- Clamps a hand plane's cutting iron to the chipbreaker on top of it. The owner undoes it for every honing, with a broad screwdriver.
- Datum: the iron's underside. The iron is 2.5 mm thick, with a slot 11.1 mm wide that ends in a 19 mm round eye.
- The chipbreaker's thread is 7.94 mm × 1.411 mm (5/16-18) and 3.5 mm long, starting 2.5 mm above the datum. Another part lies 7 mm above the datum.
- Below the datum the head moves in a pocket 3.6 mm deep, 23.3 mm long and 22 mm wide. The cutter must travel 2.9 mm each way along it, and the head then acts as the stop. Sideways it shifts 1.7 mm. A window 7 mm wide opens the middle of the pocket's end wall away from the cutting edge; that way the depth wheel also stops the cutter at 2.9 mm.
- Forced against the stop: 2 kN.
- Yearly need: 8,000.

The head's diameter follows from the pocket: 23.3 − 2 × 2.9 = 17.5 mm. That still passes the 19 mm eye, so the iron comes off with the screw only loosened. It grips 3.2 mm of iron on each side of the slot and keeps clear of the pocket's sides when the cutter skews. At the end with the window the head would meet only the window's edges, 0.7 mm late, so there the depth wheel is the stop.

The head is 3 mm high in the 3.6 mm pocket, almost flat, with a slot 1.6 mm wide and 1.5 mm deep for a broad blade. The shank is 6.5 mm long: 2.5 mm through the iron, the full 3.5 mm of thread, and 0.5 mm over. That stays 0.5 mm below the part above.

I have it cold headed from C10C, slotted, thread rolled and blackened. At the stop, 2 kN on a thread root of about 30 mm² is 67 MPa in shear. Bending under the head comes on top of that and should be tested.

The model, in CadQuery:

```python
"""Chipbreaker screw, drawn head up: z = 0 is the iron's underside, and +Z points down from it into the pocket."""

import math

import cadquery as cq

BREAKER_SCREW_D = 7.94
BREAKER_SCREW = (BREAKER_SCREW_D, 6.5, 17.5, 3, 0.4, 1.6, 1.5)
UP = (True, True, False)


def driver_slot(top, width, depth):
    return cq.Workplane("XY", origin=(0, 0, top - depth)).box(30, width, 2 * depth, centered=UP)


def screw_head(head_d, head_h, dome):
    """The outline of a head, from its rim to the axis."""
    r = head_d / 2
    dome_r = (r**2 + dome**2) / (2 * dome)
    mid = (r / 2, head_h - dome_r + math.sqrt(dome_r**2 - (r / 2) ** 2))
    return (
        cq.Workplane("XZ")
        .moveTo(r, 0)
        .lineTo(r, head_h - dome)
        .threePointArc(mid, (0, head_h))
    )


def slotted_screw(d, length, head_d, head_h, dome, slot_w, slot_depth):
    return (
        screw_head(head_d, head_h, dome)
        .lineTo(0, -length)
        .lineTo(d / 2, -length)
        .lineTo(d / 2, 0)
        .close()
        .revolve(360, (0, 0, 0), (0, 1, 0))
        .cut(driver_slot(head_h, slot_w, slot_depth))
    )


result = slotted_screw(*BREAKER_SCREW)
```
